An M5 screw tightened to 2.5 N m pulls with 2.5 / (0.2 x 0.005) = 2,500 N, and this part takes that force while it connects a wire or comb fork to a 10 A, 600 V DC breaker. With X outwards from the screw's axis and Y up from the breaker's back, the fork lies at Y 35.8 under a 9 mm head, and a closed cage, 8 mm wide inside and 7.6 mm long, presses the wire up against Y 21.5 while its top rises to Y 34.15. Ribs 7.2 mm apart flank the part near X -5 up to Y 26.3, an internal conductor is welded on at X -5.9, Y 28, some 4 mm off centre, room ends at X 6.05, and 9 mm of creepage is wanted to the next pole, 18 mm away; 1.2 million a year.

The screw pushes down at the top and the wire pushes up below, so the plate is a closed frame. As an open hook, its back would take 2,500 x 5.15 = 12,900 N mm on a section of 6.8 x 1.5 mm, or about 5,000 MPa. Instead a lip rises from the jaw's outer end and stands 0.05 mm under the top leg.

Hard brass C260 combines strength with conductivity, and tin keeps the contact faces sound. The strip is stamped and bent, and the 5.3 mm screw hole is drilled afterwards. The lip is folded up last, because a closed frame could not enter the closed cage.

- **Jaw and lip:** 6.8 mm wide, to pass through the cage and between the ribs.
- **Back above Y 26.5, and top leg:** 11 mm wide, which gives the off-centre conductor a face to be welded to.
- **Outer corners:** cut off by 1.2 mm for creepage.

The jaw bends most, over 8.8 mm between the legs, and must be proved by a tightening test.

The model, in CadQuery:

```python
"""Terminal plate."""

import cadquery as cq

POLE = 18
SIDE = POLE / 2
END = 41
TERMINAL_T = 1.5
TERMINAL_W = 11
TERMINAL_BEND_R = 1.2
JAW_W = 6.8
JAW_TO = 26.5
TERMINAL_CHAMFER = 1.2  # for 9 mm of creepage between the poles
TERMINAL_PATH = [(5.9, 35.05), (-5.15, 35.05), (-5.15, 22.25), (5.15, 22.25), (5.15, 34.25)]
SCREW_HOLE_D = 5.3

half = TERMINAL_T / 2
tip, top = TERMINAL_PATH[0]
left, bottom = TERMINAL_PATH[2]
right, jaw_end = TERMINAL_PATH[-1]
inner_r = TERMINAL_BEND_R
outer_r = TERMINAL_BEND_R + TERMINAL_T

# The bent strip: along its outside to the end of the jaw, and back along its inside
plate = (
    cq.Workplane("XY", origin=(0, 0, -TERMINAL_W / 2))
    .moveTo(tip, top + half)
    .lineTo(left - half + outer_r, top + half)
    .tangentArcPoint((-outer_r, -outer_r))
    .lineTo(left - half, bottom - half + outer_r)
    .tangentArcPoint((outer_r, -outer_r))
    .lineTo(right + half - outer_r, bottom - half)
    .tangentArcPoint((outer_r, outer_r))
    .lineTo(right + half, jaw_end)
    .lineTo(right - half, jaw_end)
    .lineTo(right - half, bottom + half + inner_r)
    .tangentArcPoint((-inner_r, -inner_r))
    .lineTo(left + half + inner_r, bottom + half)
    .tangentArcPoint((-inner_r, inner_r))
    .lineTo(left + half, top - half - inner_r)
    .tangentArcPoint((inner_r, inner_r))
    .lineTo(tip, top - half)
    .close()
    .extrude(TERMINAL_W)
)

# The jaw is narrower than the screw plate
trim = (
    cq.Workplane("XY", origin=(0, 0, JAW_W / 2))
    .polyline([(-END, 0), (END, 0), (END, jaw_end), (0, jaw_end), (0, JAW_TO), (-END, JAW_TO)])
    .close()
    .extrude(SIDE - JAW_W / 2)
)
plate = plate.cut(trim).cut(trim.mirror("XY"))

# The two corners at the free end of the screw plate
plate = plate.edges(
    cq.selectors.BoxSelector((tip - 0.1, top - 0.1, -SIDE), (tip + 0.1, top + 0.1, SIDE))
).chamfer(TERMINAL_CHAMFER)

screw_hole = (
    cq.Workplane("XZ", origin=(0, top + half, 0))
    .circle(SCREW_HOLE_D / 2)
    .extrude(TERMINAL_T)
)

result = plate.cut(screw_hole)
```
